Between the shoulder and elbow of a robot arm, one link must join two end fittings so stiffly that 5 kg carried 0.70 m beyond its middle sinks no more than 0.2 mm by this part's bending. The fittings have spigots 80.5 mm across and 20 mm long, with shoulders 235.4 mm apart, and each has a 2 mm pin that stands 0.85 mm out of the spigot, 1.8 mm from its shoulder, both on the same side, to set the angle between the fittings. A brake stop can bend or twist the link with 210 N m, people touch it, wires run inside, its outside may reach 95 mm, and 3,000 are needed a year.

Stiffness asks for width more than wall. A tube 86 mm across with a 3 mm wall has a second moment of 674,000 mm⁴. The load puts 34 N m on its middle, which lowers the tool by about 0.12 mm in aluminium.

6061-T6 comes extruded in that section, so only the ends are machined. They are faced to 235.4 mm and bored to 80.6 mm for 21 mm, which trues the seats and leaves 0.05 mm all round the spigots for adhesive. Over 20 mm each bond has 5,060 mm²; 210 N m of twist shears it with 210,000 / (40.25 × 5,060) = 1.0 MPa. The same moment in bending shears it along the tube with up to 210,000 / (π × 40.25² × 20) = 2.1 MPa, and puts 15 MPa on the bored wall.

A keyway 2.04 mm wide and 1.4 mm deep runs 3.2 mm in from each end, in line with the other. The pins enter these, so the two fittings are set to each other before the adhesive cures.

The part in CadQuery (millimetres):

```python
"""Upper tube, with one end at z = 0 and its keyways toward +X."""

import cadquery as cq

UPPER_OFFSET = 137.8
UPPER_LENGTH = 425


class Large:
    seam = -71  # middle of the output coupling


EDGE = 0.4  # lead-in chamfers
KEY_SLOT = 3.2
LARGE_PORT = UPPER_OFFSET + Large.seam
UPPER_R, UPPER_WALL, UPPER_FLARE = 43, 3, 28
LAP = 20
TUBE_SKIM = 0.3
KEYWAY_W = 2.04
KEYWAY_DEPTH = 1.4
UPPER_TUBE = UPPER_LENGTH - 2 * (LARGE_PORT + UPPER_FLARE)

r = UPPER_R
wall = UPPER_WALL
length = UPPER_TUBE
seat = r - wall + TUBE_SKIM

tube = (
    cq.Workplane("YZ")
    .polyline([
        (r, 0),
        (r, length),
        (seat + EDGE, length),
        (seat, length - EDGE),
        (seat, length - LAP - 1),
        (r - wall, length - LAP - 2),
        (r - wall, LAP + 2),
        (seat, LAP + 1),
        (seat, EDGE),
        (seat + EDGE, 0),
    ])
    .close()
    .revolve(360, (0, 0, 0), (0, 1, 0))
)

keyway = (
    cq.Workplane("XY")
    .box(KEYWAY_DEPTH + 1, KEYWAY_W, 2 * KEY_SLOT, centered=(False, True, True))
    .edges("|Z and >X")
    .fillet(0.8)
    .translate((seat - 1, 0, 0))
)

for z in (0, length):
    tube = tube.cut(keyway.translate((0, 0, z)))

result = tube
```
